- Carries the upper ends of two hose troughs and two drag chains on the back of a machine's sheet cover.
- Datum: middle of the cover's rear face, at the height of the screws.
- Cover: M6 threads 92 mm to each side. Its sheet ends 130 mm to each side.
- Troughs: 85 mm wide, centred 188 mm to each side, lying against the part from behind.
- Chain brackets: the same centres, from the front. Trough and bracket share two M6 screws, 56 mm apart.
- Load: 100 N at each chain in any direction, from hoses swinging with the lift.
- Powder dust indoors.
- 200 a year.

Chains and troughs sit outside the cover, so something has to reach sideways past its edges. A straight flat bar does that, with the trough on one face and the chain bracket on the other.

The worst load pulls to the rear, across the bar's thin side. From chain to cover screw it is 100 N x 96 mm = 9.6 Nm. At that screw's hole a 35 x 5 mm bar has 118 mm³ left, so it sees 81 MPa, well inside S235. At 3 mm thick it would be 225 MPa, close to yield.

The bar is 461 mm long and ends flush with the troughs' outer sides. All six holes are 6.6 mm and lie on the centre line, so the bar fits either way round. Stock flat bar needs only sawing, drilling in a jig, and coating.

CAD program (CadQuery, mm):

```python
"""Arch bar."""

import cadquery as cq

FLAT_WIDTH, FLAT_T = 35, 5  # stock flat bar
ARCH_Y = 188
ARCH_WIDTH = 85
ARCH_SCREW_Y = 92
CHAIN_SCREWS = 56
CLEARANCE = {3: 3.4, 4: 4.5, 5: 5.5, 6: 6.6, 8: 9, 10: 11, 12: 13.5}
SIDES = (-1, 1)

CHAIN_SCREW_Y = [side * ARCH_Y + end * CHAIN_SCREWS / 2 for side in SIDES for end in SIDES]

screw_y = CHAIN_SCREW_Y + [side * ARCH_SCREW_Y for side in SIDES]

result = (
    cq.Workplane("YZ")
    .rect(2 * ARCH_Y + ARCH_WIDTH, FLAT_WIDTH)
    .pushPoints([(y, 0) for y in screw_y])
    .circle(CLEARANCE[6] / 2)
    .extrude(FLAT_T)
)
```
